This is the control fascia at the top front of a 241 mm wide chiller cabinet. Origin: middle of its lower front edge; z up, y back.

- Cabinet top at z 87.5. Flat frame, ±118.8 wide, front face at y 26.1, rear at 28, where side panels and cover begin.
- Frame nuts, M4: x ±70, z -9, reached from the front; a removable grille hides everything below z -1.2. Frame holes at x ±70, z 76.5 take M4 screws from behind.
- Label, 234.5 x 70, centred at z 43.5.
- Panes, 1 thick: 55 x 23 at (-60.9, 52.5); 15 x 25 at (96, 32).
- Keys, 3.5 buttons: (-18.9, 49.3), (-3.9, 56.2), (-3.9, 42.4), (-3.9, 23.9).
- Lamps: x -92 and -30, z 46.5 and 58.5.
- Circuit board, front face at y 10, M3 holes at x -96.5 and 7.5, z 20.5 and 64.5.

Finger pressure only; wiped with detergent. 1,500 yearly.

The label covers most of the front, which must stay flat and free of screw heads. I fold a shallow box from 1.21 mm DC01 steel and powder coat it; at 1,500 a year that needs no press tool.

The sides reach back 27.4 mm, past the frame's edges, and stop 0.6 mm short of the side panels. Top and bottom flanges end in lips that lie on the frame. The lower lip hangs below the box, behind the grille, and takes two screws from the front. The upper lip is shut inside the box, so it holds clinch nuts for the screws from behind.

Pane openings are 1 mm larger than the panes in each direction. The 10 mm key holes leave the buttons free, and 3 mm holes pass the lamps' light. Four flush standoffs, 10 mm long, are pressed into 4.2 mm holes and carry the board, so the label covers them.

CAD program (build123d, mm):

```python
"""Bezel. Here z counts from the bench; the brief's z 0 lies at BEZEL_Z, 388.5 mm up."""

import math
from build123d import *

X, Y, Z = Vector(1, 0, 0), Vector(0, 1, 0), Vector(0, 0, 1)
SIDES, HANDS = (-1, 1), {-1: "Left", 1: "Right"}
T, PLATE = 1.21, 1.9  # 18 and 14 gauge steel; each bends with an inside radius of its thickness
HALF, DEPTH, TOP, FOOT_H = 120.5, 582, 476, 25
FRONT = 28  # depth of bezel and grille; the back of the front frame
BEZEL_Z = 388.5
SEAM = 0.6
FRAME_Y, REAR_Y = FRONT - PLATE, DEPTH - T  # outer faces of front frame and rear panel
LIP = 16
DECK = 332  # top of the deck
CLEAR, CLINCH = 5, {4: (5.4, 7.9), 5: (6.4, 8.7)}  # clearance hole for M4; shank and body of self-clinching nuts
MESH_Z = 209
STUD_X, STUD_PITCH = 111.5, 150.5
DISPLAY_AT = (-60.9, 441)
LEVEL_AT = (96, 420.5)
DISPLAY_PANE = (55, 23)
LEVEL_PANE = (15, 25)
KEY_HOLE = 10
KEYS = {"set": (-18.9, 437.8), "up": (-3.9, 444.7), "down": (-3.9, 430.9), "power": (-3.9, 412.4)}
SIGNS = [(x, z) for x in (-92, -30) for z in (435, 447)]  # lamps behind the signs for heat, cool, C and F
STANDOFF_D = 4.2
PANEL_BOARD_AT = (-44.5, 431)
PANEL_HOLES = [(s * 52, k * 22) for s in SIDES for k in SIDES]
CLIP_T = 0.46
CLIP_REACH = 10
TUBE_PITCH = 22
ROWS = 4
LEVELS = 12
ROW_PITCH = TUBE_PITCH * math.cos(math.radians(30))
COIL_H = (LEVELS + 0.5) * TUBE_PITCH
COIL_MID, COIL_Y, COIL_Z, SHROUD_Y, SHROUD_HALF = -4, 32, 50, 134, 96
TUBES = [(COIL_Y + (row + 0.5) * ROW_PITCH, COIL_Z + COIL_H - (level + 1 - row % 2 / 2) * TUBE_PITCH)
         for level in range(LEVELS) for row in range(ROWS)[::1 if level % 2 else -1]]  # as the refrigerant meets them
LINE_X = 104
SOCKET = 8
LINK = 30
TEE = 16
VALVE = 32
DRIER = 45
EVAP_PORTS = (42, 172)
FOAM = 6
LIQUID_Z = TUBES[-1][1]
HOT_GAS_Z = 170
EVAP_AT = Vector(-6, 484, LIQUID_Z + EVAP_PORTS[1] / 2)
POST_X = EVAP_AT.X - FOAM
GAP = LINK - 2 * SOCKET
MIX_Y = 400
HOT_VALVE_Y = 300
FEED_VALVE_Y = MIX_Y - TEE - GAP - VALVE
DRIER_Y = FEED_VALVE_Y - VALVE - GAP - DRIER
VALVE_LUG = 16
PIPE_CLIP_H, PIPE_CLIP_T, PIPE_CLIP_REACH = 5.2, 2.4, 12  # it holds the warm side of the expansion valve
BRACKET_X, BRACKET_Y = LINE_X - PIPE_CLIP_H, (284, 312)
JACKET = 12
TANK = (184, 212, 108)
TANK_AT = Vector(4, 169, DECK + JACKET)
STRAP_X = [TANK_AT.X + s * 62 for s in SIDES]
STRAP_Y = TANK[1] / 2 + JACKET + 12
WALL_Y = 311


def at(point, way, across=None):
    """A place at point whose z axis points along way."""
    return Plane(origin=point, x_dir=across, z_dir=way).location


def lifted(seats, z):
    return [seat * Pos(0, 0, z) for seat in seats]


def behind(seats, grip):
    """The places of nuts that lie grip under the screws' heads."""
    return [seat * Rot(X=180) for seat in lifted(seats, -grip)]


BASE_FRONT = [at((s * 55, FRAME_Y, 38), -Y) for s in SIDES]
BASE_REAR = [at((x, REAR_Y, 38), Y) for x in (-20, 55)]
DECK_FRONT = [at((s * 55, FRAME_Y, DECK + 10), -Y) for s in SIDES]
DECK_REAR = [at((s * 55, REAR_Y, DECK + 10), Y) for s in SIDES]
DECK_POST = [at((POST_X + 16, EVAP_AT.Y + s * 18, DECK), Z) for s in SIDES]
POST_FOOT = [at((POST_X + 16, EVAP_AT.Y + s * 18, FOOT_H), -Z) for s in SIDES]
COIL_FRONT = {s: [at((COIL_MID + s * (SHROUD_HALF - 7), FRAME_Y, z), -Y) for z in (82, 295)] for s in SIDES}
COIL_REAR = {s: [at((COIL_MID + s * (SHROUD_HALF - 7), SHROUD_Y + T, z), Y) for z in (82, 295)] for s in SIDES}
BRACKET_FOOT = [at((BRACKET_X - 12, sum(BRACKET_Y) / 2 + s * 7, FOOT_H), -Z) for s in SIDES]
VALVE_SEAT = at((BRACKET_X + T, HOT_VALVE_Y, HOT_GAS_Z - VALVE_LUG), X)
PIPE_CLIP_SEAT = at((BRACKET_X + PIPE_CLIP_T, DRIER_Y + DRIER + GAP / 2, LIQUID_Z - PIPE_CLIP_REACH), X, Z)
WALL_SEATS = [at((s * 70, WALL_Y + 9, DECK + T), Z) for s in SIDES]
STRAP_SEATS = [at((x, TANK_AT.Y + s * STRAP_Y, DECK + T), Z) for x in STRAP_X for s in SIDES]
BEZEL_LOW = [at((s * 70, FRAME_Y - T, BEZEL_Z - 9), -Y) for s in SIDES]
BEZEL_HIGH = [at((s * 70, FRONT, TOP - 11), Y) for s in SIDES]  # the cover hooks over these heads
SIDE_FRONT = {s: [at((s * 109, FRAME_Y, z), -Y) for z in (40, 180, 320)] for s in SIDES}
SIDE_REAR = {s: [at((s * 109, DEPTH, z), Y) for z in (40, 210, 430)] for s in SIDES}
COVER_REAR = [at((s * 70, DEPTH, TOP - 12), Y) for s in SIDES]
CLIP_SEATS = [at((s * (STUD_X - CLIP_REACH), FRAME_Y - CLIP_T, MESH_Z + k * STUD_PITCH), -Y, -s * X) for s in SIDES for k in SIDES]
NUTS = {"Base": behind(BASE_FRONT, 2 * PLATE) + behind(BASE_REAR, T + PLATE),
        "Front frame": behind(BEZEL_LOW, T + PLATE) + behind(CLIP_SEATS, CLIP_T + PLATE),
        "Rear panel": behind(SIDE_REAR[-1] + SIDE_REAR[1] + COVER_REAR, 2 * T),
        "Deck": behind(DECK_FRONT, PLATE + T) + behind(DECK_REAR + STRAP_SEATS + WALL_SEATS, 2 * T),
        "Post": behind(POST_FOOT, 2 * PLATE) + behind(DECK_POST, T + PLATE),
        "Valve bracket": behind(BRACKET_FOOT, 2 * PLATE) + behind([VALVE_SEAT], T + PLATE) + behind([PIPE_CLIP_SEAT], PIPE_CLIP_T + PLATE),
        "Bezel": behind(BEZEL_HIGH, PLATE + T),
        **{f"{side} panel": behind(SIDE_FRONT[s], PLATE + T) for s, side in HANDS.items()},
        **{f"{side} end plate": behind(COIL_FRONT[s], PLATE + T) + behind(COIL_REAR[s], 2 * T) for s, side in HANDS.items()}}
PANEL_POSTS = [at((PANEL_BOARD_AT[0] + x, 0, PANEL_BOARD_AT[1] + z), Y) for x, z in PANEL_HOLES]


def slab(x, y, z, mode=Mode.ADD):
    """A block between two values on each axis."""
    with Locations((sum(x) / 2, sum(y) / 2, sum(z) / 2)):
        Box(abs(x[1] - x[0]), abs(y[1] - y[0]), abs(z[1] - z[0]), mode=mode)


def pierce(seats, d=CLEAR, reach=5):
    with Locations(*seats):
        Cylinder(d / 2, 2 * reach, mode=Mode.SUBTRACT)


def nut_holes(sheet):
    pierce(NUTS[sheet], CLINCH[4][0])


def flange(corner, inward, way, width, height, t=T, ears=0):
    """A square bend and its leg. corner: the middle of the sharp outside edge; ears widen the leg past the bend."""
    section = Plane(origin=corner, x_dir=inward, z_dir=inward.cross(way))
    with BuildPart() as fold:
        with BuildSketch(section):
            with Locations((2 * t, 2 * t)):
                Circle(2 * t)
                Circle(t, mode=Mode.SUBTRACT)
            Rectangle(2 * t, 2 * t, align=Align.MIN, mode=Mode.INTERSECT)
        extrude(amount=width / 2, both=True)
        with Locations(section.location * Pos(t / 2, height / 2 + t)):
            Box(t, height - 2 * t, width + 2 * ears)
    return fold.part


z0, z1, half = BEZEL_Z + 2 * T, TOP - 2 * T, HALF - 2 * T
with BuildPart() as bezel:
    slab((-half, half), (0, T), (z0, z1))
    for s in SIDES:
        add(flange((s * HALF, 0, (z0 + z1) / 2), -s * X, Y, z1 - z0, FRONT - SEAM, ears=2 * T))
    for z, inward in ((TOP, -Z), (BEZEL_Z, Z)):
        add(flange((0, 0, z), inward, Y, 2 * half, FRAME_Y - 2 * T, ears=0.9))
    for z in (TOP, BEZEL_Z + T):  # two lips lie on the frame
        add(flange((0, FRAME_Y, z), -Y, -Z, 2 * half + 1.8, LIP + 2))
    nut_holes("Bezel")
    pierce(BEZEL_LOW)
    pierce(PANEL_POSTS, STANDOFF_D)
    with BuildSketch(Plane.XZ):
        for place, (w, h) in ((DISPLAY_AT, DISPLAY_PANE), (LEVEL_AT, LEVEL_PANE)):
            with Locations(place):
                Rectangle(w + 1, h + 1)
        with Locations(*KEYS.values()):
            Circle(KEY_HOLE / 2)
        with Locations(*SIGNS):
            Circle(1.5)
    extrude(amount=-T, mode=Mode.SUBTRACT)

result = bezel.part
```
